- This is the free end of a limit switch's springy rod. Passing machine parts strike it from any side at up to 0.5 m/s and slide along it.
- It is carried by a close-wound, right-hand steel spring: 5.8 mm outside, 3.6 mm bore, 1.1 mm wire and pitch. The spring's end face is the datum.
- It may reach at most 8 mm into the spring; the other coils must stay free to bend.
- Its free end lies 28 to 52 mm beyond the datum.
- Nothing may stand out past the spring's 5.8 mm.
- Sideways load at the free end: allow 1.8 N, twice the 0.9 N that trips the switch.
- It must not work loose under repeated knocks.
- Cutting oil, -15 to 70 °C.
- Quantity: 200,000 a year.

Nylon takes knocks, slides on metal and stands cutting oil, so the tip is moulded in PA6 as one solid piece.

The outer part is 38 mm long and tapers from 5 to 3.2 mm, with a rounded end. Its 5 mm root bears on the last coil and stays inside the spring's outline.

A 7 mm shank enters the spring. At 3.7 mm it is 0.1 mm larger than the bore, so the coils grip it. Four turns of moulded thread, at the spring's own 1.1 mm pitch, stand 0.2 mm proud and lie in the grooves between the coils. The tip therefore screws in, and a straight pull meets the thread as well.

The shank is the weakest section: 1.8 N x 38 mm = 68 N mm, over π x 3.7³/32 = 5.0 mm³, gives 14 MPa, which nylon carries.

The mould parts along the axis. The gate is on the shank's end, hidden in the spring.

The model, in build123d:

```python
"""Tip."""

from build123d import *

ROD_WIRE = 1.1
SHANK_D = 3.7
LEAD_IN = 0.3
TIP_ROOT, TIP_END, TIP_L, TIP_R = 5, 3.2, 38, 0.6
TIP_SHANK_L = 7
THREAD_D, THREAD_ROOT, THREAD_CREST, THREAD_TURNS = 4.1, 0.6, 0.14, 4  # the tip screws in between the coils


def turned(*profile):
    """A round body about z from (radius, z) corners."""
    with BuildPart() as part:
        with BuildSketch(Plane.XZ):
            Polygon(*profile, align=None)
        revolve(axis=Axis.Z)
    return part.part


shank, start = SHANK_D / 2, -(THREAD_TURNS + 1) * ROD_WIRE
with BuildPart() as turn:
    with BuildSketch(Plane.XZ):
        flank = [(shank - LEAD_IN, THREAD_ROOT / 2), (shank, THREAD_ROOT / 2), (THREAD_D / 2, THREAD_CREST / 2)]
        Polygon(*[(r, -z) for r, z in flank], *flank[::-1], align=None)
    sweep(path=Edge.make_helix(ROD_WIRE, ROD_WIRE, shank), is_frenet=True)
with BuildPart() as tip:
    add(turned((0, -TIP_SHANK_L), (shank - LEAD_IN, -TIP_SHANK_L), (shank, 2 * LEAD_IN - TIP_SHANK_L), (shank, 0), (TIP_ROOT / 2, 0), (TIP_END / 2, TIP_L), (0, TIP_L)))
    fillet(tip.edges().filter_by(GeomType.CIRCLE).sort_by(Axis.Z)[-1], TIP_R)
    for k in range(THREAD_TURNS):
        add(Location((0, 0, start + k * ROD_WIRE), (0, 0, 180)) * turn.part)

result = tip.part
```
